Inside a robot's head a small servo lies crosswise and swings the camera's cover. It needs a bracket. Its output side must stay free, because the cover is fitted there from outside.

Datum: the servo's shaft and its idle face. The case hangs down from the shaft: 10 above it, 35 below, 24.7 front to back, 32 long. The idle face has M2 threads 8.3 and 32.75 below the shaft, ±10.25 front to back. It also has a 6 mm stub on the shaft's line, two lead sockets 15 below it and ±5.2 front to back, whose plugs measure 9.8 front to back and 3.9 up and down, and a cover 14 wide that stands 1.5 proud from 19 below.

The head offers two M3 threads that face forward, in a plane 16 behind the shaft. They are 11.5 beyond the idle face, 29 below and 3 above the shaft. A rib in the same plane gives support under the case, 16 from the idle face.

The cover itself is light, but a hand can force it to 2.94 N m. 100 a year, indoors.

With the output side taken, the servo must be held by its idle face. An L does that: a 3 mm cheek for the four M2 screws, on a foot that bolts to the head.

The foot fills the space between mounting plane and case: 16 − 12.35 = 3.65 mm. So the case lies flat on it and doesn't hang from the cheek alone. It runs on under the case as far as the head's rib. When a hand forces the cover, 2.94 N m over the 32 mm between the two foot screws is a couple of about 92 N, which M3 screws in inserts can take.

The cheek stops 4.5 mm below the shaft and so clears the stub. One window in it lets the lead plugs through, and a slot clears the raised cover by 0.3 mm a side. The M2 screws have only 0.2 mm a side in their 2.4 mm holes, so it is they that locate the servo up and down, and the foot front to back.

PETG, printed on the foot, with support in the slot: its front edge overhangs 17 mm and ends free at the taller window. Bent sheet would do too, but it would need a packing piece under the servo.

CAD program (CadQuery, mm):

```python
"""Cap servo bracket. Holds the servo of the cap, the camera's cover, by the screws of its idle face.

x runs across the head, y up and z forward. The origin is the head's: the servo's shaft lies along x at y 149, z -36, and its idle face at x 23.5.
"""

import cadquery as cq

M2_CLEAR = 2.4
M3_CLEAR = 3.4
SERVO_NOSE, SERVO_TAIL, SERVO_W, SERVO_H = 10, 35, 24.7, 32
SERVO_COVER_W = 14
SERVO_REAR_HOLES = [(x, y) for x in (8.3, 32.75) for y in (-10.25, 10.25)]  # on the idler's face
SERVO_SOCKETS = [(15, -5.2), (15, 5.2)]
PIVOT_Y, PIVOT_DEPTH = 149, 36
CAP_SERVO_X = 39.5
BRACKET_T, BRACKET_FOOT, BRACKET_SCREWS = 3, 52, [(12, PIVOT_Y - 29), (12, PIVOT_Y + 3)]

face, low, high, top = CAP_SERVO_X - SERVO_H / 2, PIVOT_Y - SERVO_TAIL - 3, PIVOT_Y + SERVO_NOSE, -PIVOT_DEPTH - SERVO_W / 2

foot = (
    cq.Workplane("XY", origin=(0, 0, -BRACKET_FOOT))
    .moveTo(BRACKET_SCREWS[0][0] - 6, low)
    .rect(CAP_SERVO_X - 2, high - low, centered=False)
    .extrude(top + BRACKET_FOOT)
    .edges("|Z")
    .fillet(3)
)

cheek = (
    cq.Workplane("YZ", origin=(face, 0, 0))
    .moveTo(low, top - 1)
    .rect(high - low - SERVO_NOSE - 4.5, SERVO_W + 4.5, centered=False)
    .extrude(-BRACKET_T)
    .edges("|X")
    .edges(">Z")
    .fillet(3)
)

cover_length = SERVO_TAIL - SERVO_SOCKETS[0][0] + 0.3
window = (
    cq.Workplane("YZ", origin=(face, PIVOT_Y - SERVO_SOCKETS[0][0], -PIVOT_DEPTH))
    .rect(6, SERVO_W - 3)  # for the plugs
    .extrude(-BRACKET_T)
    .moveTo(-cover_length / 2, 0)
    .rect(cover_length, SERVO_COVER_W + 0.6)  # clears the servo's raised cover
    .extrude(-BRACKET_T)
)
servo_holes = (
    cq.Workplane("YZ", origin=(face, 0, 0))
    .pushPoints([(PIVOT_Y - x, y - PIVOT_DEPTH) for x, y in SERVO_REAR_HOLES])
    .circle(M2_CLEAR / 2)
    .extrude(-BRACKET_T)
)
screw_holes = (
    cq.Workplane("XY", origin=(0, 0, -BRACKET_FOOT))
    .pushPoints(BRACKET_SCREWS)
    .circle(M3_CLEAR / 2)
    .extrude(top + BRACKET_FOOT)
)

bracket = foot.union(cheek.cut(window).cut(servo_holes)).cut(screw_holes)

result = bracket
```
